Please draw the top cover for one half of a 400 V switchboard row. Lengths run from the row's outer end, depths from its back.

The half is 2540 long and 560 deep; a second cover of the same sheet continues from there, and its nearest wall starts at 3170. Upright sheet walls carry yours on flanges 50 wide, which start at 0, 760, 1860 and 2410; it is joined to them for good. A small meter bracket hangs under the front edge at 380.

Ten control cables pass up through a snap-in rubber entry. It needs a round-ended slot of 190 x 24, centred 2135 along and 447.5 deep, in sheet 2 mm thick.

Warm air, and gas from a breaker fault, must escape upward, but no 12.5 mm finger may reach in. The room is dry. Sixty a year.

The cable entry's groove settles the thickness: 2 mm. Galvanised sheet needs no paint in a dry room, and a flat plate welds directly to the walls.

The cover is 2540 x 560, cut in one laser run with all its openings. There are no folds, because the walls below support it at no more than 1100 apart.

For air and gas there are 25 slots, each 317.5 x 8, in five rows at a pitch of 30. Eight millimetres keeps fingers out, and together they open about 0.058 m² clear of the walls' flanges. The rows stay in the middle of the depth, between 216 and 344 from the back. That leaves solid bands front and rear for the welds and the meter bracket. The cable slot lies in the front band, 91 clear of the nearest row.

The joint with the second cover is welded. That cover overhangs its nearest wall by 630, and 2 mm sheet would sag about 22 at its free end under its own weight; left loose, the joint would open about 20 and let a finger in. So the second cover's edge is lifted flush with this one at 2540, and the two are butted and welded together with stitches 20 long at every 100. The walls at 2410 and 3170 then carry both. Over the 710 clear between their flanges, sheet of 154 N/m² and a stiffness of 140 N m sags at most 5 x 154 x 0.71⁴ / (384 x 140) = 0.0036 m, under 4 mm, and both edges go down together, so the joint stays shut.

The part in CadQuery (millimetres):

```python
"""Entry board roof."""

import cadquery as cq

LENGTH = 6500
WALL = 80
ROOM_L = LENGTH - 2 * WALL
BAY_Y = ROOM_L / 4  # places the row in its room; no size of this cover depends on it
BOARD_D = 560
BOARD_T = 2
POST_W = 50
BREAKER_BAY_W, FEEDER_BAY_W, AUX_BAY_W = 760, 1100, 550
BAY_WIDTHS = (BREAKER_BAY_W, FEEDER_BAY_W, AUX_BAY_W, BREAKER_BAY_W, BREAKER_BAY_W, FEEDER_BAY_W)
DIVIDERS = [sum(BAY_WIDTHS[:k]) - BAY_Y - BREAKER_BAY_W / 2 for k in range(len(BAY_WIDTHS) + 1)]
AUX = 2
AUX_PLATE_Y = 420
AUX_X = DIVIDERS[AUX] + AUX_BAY_W / 2
HAT_H = 7.5
CLAMP_Y = 20
RISER_Y = AUX_PLATE_Y + HAT_H + CLAMP_Y
ENTRY_L = 190
ENTRY_W = 24


def make_board_roof():
    """Half of the row, from its outer end at x = 0, with slots that let out heat and arc gas.
    y = 0 is the middle of the depth; the back lies at y = -280.
    The edge at x = length is stitch-welded flush to the second cover."""
    length = (DIVIDERS[-1] + POST_W - DIVIDERS[0]) / 2
    return (
        cq.Workplane("XY")
        .center(length / 2, 0)
        .rect(length, BOARD_D)
        .rarray(length / 5, 30, 5, 5)
        .rect(length / 8, 8)
        .extrude(BOARD_T)
    )


entry = (
    cq.Workplane("XY")
    .center(AUX_X - DIVIDERS[0], RISER_Y - BOARD_D / 2)
    .slot2D(ENTRY_L, ENTRY_W)
    .extrude(BOARD_T)
)

result = make_board_roof().cut(entry)
```
